This is the insulating core of a power resistor. It carries the hot winding and is squeezed endwise between two earthed steel feet. Positions are from its middle, along the axis.

- Terminal rings, 5.5 mm wide, close on a 24 mm seat at ±80.75. They accept ±0.24 mm on diameter and must not slide outward.
- The winding lies on the same 24 mm diameter between ±76.
- A covering at least 2 mm thick goes over both, to about 30 mm diameter, and reaches 2 mm past the rings.
- Feet press on the ends at ±91 (±0.9) through flat rings, 28 mm outside and 19.6 inside. A 45° cone on each foot, 18 mm across at the end face, enters and centres the core.
- An earthed 5 mm rod runs along the axis.
- Load: 500 N endwise.
- Winding at 325 °C, with short peaks to 470 °C.
- 400 V from rings to feet: 6.3 mm creepage.
- 20,000 a year. The shop has no grinding.

The core must insulate at over 300 °C and carry mainly compression, which suits steatite. It is extruded, its waist and chamfers are turned while green, and it is fired and used as it comes. The 1% scatter is what the rings and feet accept.

The ends are 28 mm across to match the pressing rings. Between them a 24 mm waist, 171 mm long, takes rings, winding and covering. Its shoulders stand 2 mm outside the terminal rings, so the covering fills the gap and blocks them from sliding. Each shoulder has a 0.5 mm root radius.

From ring to end face the surface path is about 2 + 2 + 5.5 = 9.5 mm, above the 6.3 needed.

The 18 mm bore leaves a 3 mm wall at the waist and 6.5 mm of air round the rod. Stress there is 500 N / 198 mm² = 2.5 MPa. The 0.4 mm chamfers at the bore give the feet's cones 0.4 mm of play a side.

CAD program (OpenSCAD, mm):

```openscad
// Tube.

$fn = 96;

TUBE_D = 28;
TUBE_L = 182;
TUBE_CHAMFER = 0.4;
BORE_D = 18;
WAIST_D = 24;
WAIST_L = 171;  // sunk, so that the thick cement lies nearly flush with the ends
SHOULDER_R = 0.5;
TUBE_R = TUBE_D / 2;
WAIST_R = WAIST_D / 2;
BORE_R = BORE_D / 2;

// Wall from bore to outside, chamfered at both ends
module wall() {
    wall_t = TUBE_R - BORE_R;
    translate([(BORE_R + TUBE_R) / 2, 0])
        hull() {
            square([wall_t, TUBE_L - 2 * TUBE_CHAMFER], center = true);
            square([wall_t - 2 * TUBE_CHAMFER, TUBE_L], center = true);
        }
}

// Sunk waist, rounded where it meets the shoulders
module waist() {
    translate([WAIST_R, -WAIST_L / 2])
        offset(r = SHOULDER_R)
            offset(delta = -SHOULDER_R)
                square([TUBE_R, WAIST_L]);
}

module tube() {
    rotate_extrude()
        difference() {
            wall();
            waist();
        }
}

tube();
```
